At the bottom of a gantry robot's 180 mm square mast hangs a tooling beam, whose seat measures 400 x 750 mm and has eight M16 threads at x 0 and ±170 and y 0 and ±280 from the mast's centre, none at the centre itself, and 16 mm dowels at y ±335. The beam joins two masts 6.2 m apart in x, and that span can be 5 mm off as built. This foot carries 8 kN hanging and 12 kN sideways in a crash stop; two urethane buffers with M10 studs stand on it at x ±100 and y -165 and push down with 40 kN together, and a tooling socket with an M20 x 1.5 thread faces down at the centre. We build 24 a year.

The foot spreads a narrow mast over a wide seat, so it is a plate of the seat's size in S355, cut by laser and welded to the mast. Afterwards it is faced from below to 22 mm, because it must lie flat on the seat.

The buffers load it most. They press 75 mm in front of the mast's face, which bends the plate to about 40,000 x 75 / (400 x 22² / 6) = 93 MPa.

All eight screw holes are slots with 10 mm of travel along x, so the beam still fits when the span is 5 mm off. Eight M16 of grade 10.9 at about 100 kN each, with 30 mm washers because the bare heads would crush the slots' edges, hold some 120 kN by friction, ten times the crash load. The two dowel holes are left out of the laser cutting, and out of the seat too, as holes made beforehand could lie 5 mm out of line, which no reamer mends. They are drilled and reamed through foot and seat together once the screws are tight, and keep the place for refitting. Threads for the buffers and the socket are cut straight into the plate.

CAD program (CadQuery, mm):

```python
"""Mast foot."""

import cadquery as cq


def grid(pitch_x, pitch_y, count_x=2, count_y=2, centre=(0, 0)):
    return [(centre[0] + (i - (count_x - 1) / 2) * pitch_x, centre[1] + (j - (count_y - 1) / 2) * pitch_y) for i in range(count_x) for j in range(count_y)]


CLEAR = {5: 5.5, 6: 6.6, 8: 9, 10: 11, 12: 13.5, 16: 17.5, 20: 22, 24: 26}
SOCKET_THREAD = 20
BLOCK_H = 48
PAD_SEAT = 15
FRAME_DOWEL = 16
MAST_TUBE_H = 180
MAST_Y = 110
MAST_FOOT = (400, 750, 22)  # x, y, t
MAST_FOOT_SCREWS = [p for p in grid(170, 280, 3, 3) if p != (0, 0)]
MAST_FOOT_DOWELS, MAST_FOOT_SLOT = grid(0, 670, 1, 2), 10  # the slots take up the span as built; the dowels then fix it
MAST_BUFFER_PITCH = 200
CARRIAGE_T = 24
GUIDE_FACE = MAST_Y - MAST_TUBE_H / 2 - PAD_SEAT - BLOCK_H
GUIDE_CHEEK_Y = GUIDE_FACE - CARRIAGE_T / 2
MAST_BUFFERS = grid(MAST_BUFFER_PITCH, 0, 2, 1, (0, GUIDE_CHEEK_Y - MAST_Y))


def blank(plate, corner=5):
    """A plate with rounded corners; plates lie about their middle plane."""
    return cq.Workplane("XY").box(*plate).edges("|Z").fillet(corner)


def slots(body, d, travel, points):
    """Along X."""
    return body.faces(">Z").workplane().pushPoints(points).slot2D(travel + d, d).cutThruAll()


def holes(body, d, points):
    return body.faces(">Z").workplane().pushPoints(points).hole(d)


part = blank(MAST_FOOT)
part = slots(part, CLEAR[16], MAST_FOOT_SLOT, MAST_FOOT_SCREWS)
part = holes(part, SOCKET_THREAD, [(0, 0)])  # the tooling plugs in from below
part = holes(part, FRAME_DOWEL, MAST_FOOT_DOWELS)
part = holes(part, 10, MAST_BUFFERS)

result = part
```
